- The hand lever of a bench rivet press; it pushes a plunger down and is lifted again by the plunger's spring
- Datum: the pivot axis, a 7.95 mm steel pin
- Plunger: axis 34 mm behind the pivot; flat top 13 mm across, 10.2 mm above the pivot at rest and 18.9 mm below it at full stroke
- The lever turns between two ears, 12 mm apart, that reach 15 mm behind the pivot; the floor between them, 12 mm below the pivot, is there to stop the rise
- The handle leans back over the frame; its top may stand 270 mm above the pivot
- 250 N by hand should give 1.3 kN at the plunger; 4 kN must be survived once
- Greased contact, dry workshop, bare hands
- 3,000 a year

With the plunger 34 mm from the pivot, I put the tip's centre at 231.5 mm. That gives 6.8:1 at the tip and 5.8:1 at mid-grip, before friction.

The lever is ductile iron, so an overloaded handle bends before it snaps. It is sand cast flat; the recesses in both flanks open along the pull and leave a 9 mm web. At 4 kN the shank, about 20 mm deep and 18 mm wide, sees some 95 MPa.

A lobe of 16 mm radius pushes the plunger and leaves the lever about 3 degrees above level at full stroke. Ahead of it the lever narrows to an 11.7 mm tongue, which turns between the ears. A flat heel, 12 mm from the pivot, lands on the floor when the lever stands at 56 degrees. Lobe, heel, tongue, pivot hole and a small hole in the tip are machined; the rest stays as cast, with a rounded back for the palm and a relief for the fingers.

The model, in FreeCAD:

```python
"""Lever, lying on its flank: the pivot axis is z, x runs from the pivot to the tip, y toward the lever's back."""

import math

import FreeCAD as App
import Part
from FreeCAD import Vector

DRAFT = 1.5
EDGE_R = 3
SMALL_R = 1
PIVOT_D = 8
SLOT_W = 12
LEVER_EDGE_R, REST = 2, 56
TIP, TIP_R, TIP_ARC, TIP_BLEND_R, TIP_HOLE_D = (231.5, -1), 12, (-168, 247.5), 14, 5
BELLY, TAIL_X, TAIL_Y = (135, 1.5), -18.5, 6.5
LOBE, LOBE_R = (34, -4.8), 16
NECK_X, NECK_Y, NECK_R = 60, -2, 3.5  # the cutter rounds the corners beside the lobe
HEEL_DROP, HEEL_REACH, HEEL_R = 12, 13, 21  # its flat sole lands on the slot's floor and ends the rise
TONGUE_X, TONGUE_Y = 17, -11
TONGUE_W = SLOT_W - 0.3
LEVER_W, LEVER_WEB = 18, 9
RECESS_LINE, RECESS_W = [(59, 8.5), (103, 11.2), (147, 11)], 9.5
RELIEF_OUTLINE = [(162, -8, 0), (208, -8, 0), (212, -4, 0), (166, 8.5, 6)]
RECESS_DRAFT, RECESS_R, RELIEF_DRAFT, RELIEF_R = 20, 1.5, 35, 2.5
GRIP_AT, GRIP_LEAN, GRIP_R, GRIP_L = (198, 7), -7, 10.5, 120
LEVER_STOCK = 1.5

UP = Vector(0, 0, 1)


def on_circle(centre, radius, angle):
    """The point of a circle at an angle in degrees."""
    turn = math.radians(angle)
    return Vector(centre[0] + radius * math.cos(turn), centre[1] + radius * math.sin(turn), 0)


def arc(start, middle, end):
    """The edge of an arc through three points."""
    return Part.Arc(start, middle, end).toShape()


def blend(before, after, radius):
    """The arc that rounds the corner between two edges in the plane z = 0."""
    corner = after.valueAt(after.FirstParameter)
    bend = before.tangentAt(before.LastParameter).cross(after.tangentAt(after.FirstParameter))
    side = Vector(0, 0, 1 if bend.z > 0 else -1)
    centre = corner
    # close in on the point that lies one radius from both edges
    for _ in range(20):
        feet, normals = [], []
        for edge in (before, after):
            at = edge.Curve.parameter(centre)
            feet.append(edge.Curve.value(at))
            normals.append(side.cross(edge.tangentAt(at)))
        a, b = normals
        reach_a, reach_b = radius + feet[0].dot(a), radius + feet[1].dot(b)
        det = a.x * b.y - a.y * b.x
        centre = Vector(
            (reach_a * b.y - reach_b * a.y) / det, (reach_b * a.x - reach_a * b.x) / det, 0
        )
    toward = corner - centre
    return arc(feet[0], centre + toward * (radius / toward.Length), feet[1])


def rounded(edges, radii):
    """A closed outline with the corner at the start of each edge rounded; 0 leaves it sharp."""
    blends = [
        blend(edges[i - 1], edges[i], radius) if radius else None for i, radius in enumerate(radii)
    ]
    outline = []
    for edge, first, last in zip(edges, blends, blends[1:] + blends[:1]):
        start, end = edge.FirstParameter, edge.LastParameter
        if first:
            outline.append(first)
            start = edge.Curve.parameter(first.valueAt(first.LastParameter))
        if last:
            end = edge.Curve.parameter(last.valueAt(last.FirstParameter))
        outline.append(edge.Curve.toShape(start, end))
    return outline


def drafted(edges, height, angle):
    """A solid on a counter-clockwise outline in z = 0 that widens upward by the draft angle."""
    spread = height * math.tan(math.radians(angle))
    feet, heads = [], []
    for before, edge in zip(edges[-1:] + edges[:-1], edges):
        a = before.tangentAt(before.LastParameter).cross(UP)
        b = edge.tangentAt(edge.FirstParameter).cross(UP)
        foot = edge.valueAt(edge.FirstParameter)
        feet.append(foot)
        heads.append(foot + (a + b) * (spread / (1 + a.dot(b))) + UP * height)

    sides, rim = [], []
    for i, edge in enumerate(edges):
        following = (i + 1) % len(edges)
        foot, head, next_foot, next_head = feet[i], heads[i], feet[following], heads[following]
        curve = edge.Curve
        if isinstance(curve, Part.Circle):
            sweep = edge.LastParameter - edge.FirstParameter
            sides.append(
                Part.makeLine(foot, head).revolve(curve.Center, curve.Axis, math.degrees(sweep))
            )
            at = edge.FirstParameter + sweep / 2
            middle = edge.valueAt(at) + edge.tangentAt(at).cross(UP) * spread + UP * height
            rim.append(arc(head, middle, next_head))
        else:
            sides.append(Part.Face(Part.makePolygon([foot, next_foot, next_head, head, foot])))
            rim.append(Part.makeLine(head, next_head))
    caps = [Part.Face(Part.Wire(edges)), Part.Face(Part.Wire(rim))]
    return Part.makeSolid(Part.Shell(sides + caps))


def lever_casting():
    """The lever as cast, with stock round lobe and heel; the parting is z = 0."""
    tip = [on_circle(TIP, TIP_R, TIP_ARC[0] + TIP_ARC[1] * part) for part in (0, 0.5, 1)]
    lobe = [on_circle(LOBE, LOBE_R + LEVER_STOCK, -153 + 163 * part) for part in (0, 0.5, 1)]
    tail = Vector(TAIL_X, TAIL_Y, 0)
    heel = Vector(TAIL_X, TONGUE_Y - LEVER_STOCK, 0)
    # the back leaves the tip on a tangent
    inward = (Vector(*TIP, 0) - tip[2]) * (1 / TIP_R)
    chord = tail - tip[2]
    back_r = chord.dot(chord) / (2 * chord.dot(inward))
    back_centre = tip[2] + inward * back_r
    outward = (tip[2] + tail) * 0.5 - back_centre
    back = back_centre + outward * (back_r / outward.Length)
    outline = rounded(
        [
            arc(*lobe),
            arc(lobe[2], Vector(*BELLY, 0), tip[0]),
            arc(*tip),
            arc(tip[2], back, tail),
            Part.makeLine(tail, heel),
            Part.makeLine(heel, lobe[0]),
        ],
        [EDGE_R, EDGE_R, TIP_BLEND_R, 0, EDGE_R, EDGE_R],
    )
    lever = drafted(outline, LEVER_W / 2, -DRAFT)
    lever = lever.makeFillet(
        LEVER_EDGE_R, [e for e in lever.Edges if e.BoundBox.ZMin > LEVER_W / 2 - 0.01]
    )

    # Both pockets stand on the web and widen to above the lever
    depth = LEVER_W / 2
    web = Vector(0, 0, LEVER_WEB / 2)

    # Long recess in the flank
    spine = arc(*[Vector(*point, 0) for point in RECESS_LINE])
    first, last = spine.FirstParameter, spine.LastParameter
    below, above = [], []
    for at in (first, (first + last) / 2, last):
        side = spine.tangentAt(at).cross(UP) * (RECESS_W / 2)
        below.append(spine.valueAt(at) + side)
        above.append(spine.valueAt(at) - side)
    near_end = spine.valueAt(first) - spine.tangentAt(first) * (RECESS_W / 2)
    far_end = spine.valueAt(last) + spine.tangentAt(last) * (RECESS_W / 2)
    recess_outline = [
        arc(*below),
        arc(below[2], far_end, above[2]),
        arc(above[2], above[1], above[0]),
        arc(above[0], near_end, below[0]),
    ]
    lever = lever.cut(drafted(recess_outline, depth, RECESS_DRAFT).translated(web))
    # its floor and its rim
    around = App.BoundBox(50, 0, 4, 156, 19, 10)
    lever = lever.makeFillet(
        RECESS_R,
        [e for e in lever.Edges if around.isInside(e.BoundBox) and e.BoundBox.ZLength < 0.1],
    )

    # Finger relief under the grip
    corners = [Vector(x, y, 0) for x, y, _ in RELIEF_OUTLINE]
    relief_outline = rounded(
        [Part.makeLine(a, b) for a, b in zip(corners, corners[1:] + corners[:1])],
        [corner[2] for corner in RELIEF_OUTLINE],
    )
    relief = drafted(relief_outline, depth, RELIEF_DRAFT)
    relief = relief.makeFillet(RELIEF_R, [e for e in relief.Edges if e.BoundBox.ZMax < 0.01])
    lever = lever.cut(relief.translated(web))

    # Rounded back under the palm
    start = -GRIP_L / 2
    middle = on_circle((0, 0), GRIP_R, 45)
    side, top = Vector(start, GRIP_R, 0), Vector(start, 0, GRIP_R)
    palm_wire = Part.Wire(
        Part.makePolygon(
            [
                side,
                Vector(start, LEVER_W, 0),
                Vector(start, LEVER_W, LEVER_W),
                Vector(start, 0, LEVER_W),
                top,
            ]
        ).Edges
        + [arc(top, Vector(start, middle.x, middle.y), side)]
    )
    palm = (
        Part.Face(palm_wire)
        .extrude(Vector(GRIP_L, 0, 0))
        .rotated(Vector(0, 0, 0), UP, GRIP_LEAN)
        .translated(Vector(*GRIP_AT, 0))
    )
    lever = lever.cut(palm)
    return lever.fuse(lever.mirror(Vector(0, 0, 0), UP)).removeSplitter()


def cam_profile():
    """What the cutter leaves of the lever: heel, underside of the tongue and lobe."""
    turn = math.radians(90 - REST)
    ahead = Vector(-math.sin(turn), math.cos(turn), 0)
    up = Vector(math.cos(turn), math.sin(turn), 0)
    toe = ahead * HEEL_REACH - up * HEEL_DROP
    rear, top = toe + ahead * ((TONGUE_Y - toe.y) / ahead.y), toe + up * (3 * LOBE_R)
    # where the lobe meets the tongue and the neck
    lobe_rear = Vector(LOBE[0] - math.sqrt(LOBE_R**2 - (TONGUE_Y - LOBE[1]) ** 2), TONGUE_Y, 0)
    lobe_front = Vector(LOBE[0] + math.sqrt(LOBE_R**2 - (NECK_Y - LOBE[1]) ** 2), NECK_Y, 0)
    neck, neck_top = Vector(NECK_X, NECK_Y, 0), Vector(NECK_X, top.y, 0)
    profile = rounded(
        [
            Part.makeLine(toe, rear),
            Part.makeLine(rear, lobe_rear),
            arc(lobe_rear, Vector(LOBE[0], LOBE[1] - LOBE_R, 0), lobe_front),
            Part.makeLine(lobe_front, neck),
            Part.makeLine(neck, neck_top),
            Part.makeLine(neck_top, top),
            Part.makeLine(top, toe),
        ],
        [SMALL_R, HEEL_R, NECK_R, NECK_R, 0, 0, 0],
    )
    return (
        Part.Face(Part.Wire(profile))
        .extrude(Vector(0, 0, 2 * LEVER_W))
        .translated(Vector(0, 0, -LEVER_W))
    )


cutter = Part.makeBox(
    2 * NECK_X, 3 * LOBE_R, 2 * LEVER_W, Vector(-NECK_X, -1.5 * LOBE_R, -LEVER_W)
).cut(cam_profile())
cheeks = [
    Part.makeBox(50, 50, LEVER_W, Vector(TONGUE_X - 50, -25, z))
    for z in (TONGUE_W / 2, -TONGUE_W / 2 - LEVER_W)
]
pivot_hole = Part.makeCylinder(PIVOT_D / 2, 2 * LEVER_W, Vector(0, 0, -LEVER_W))
tip_hole = Part.makeCylinder(TIP_HOLE_D / 2, 2 * LEVER_W, Vector(*TIP, -LEVER_W))

result = lever_casting()
for tool in [cutter, *cheeks, pivot_hole, tip_hole]:
    result = result.cut(tool)
result = result.removeSplitter()
Part.show(result)
```
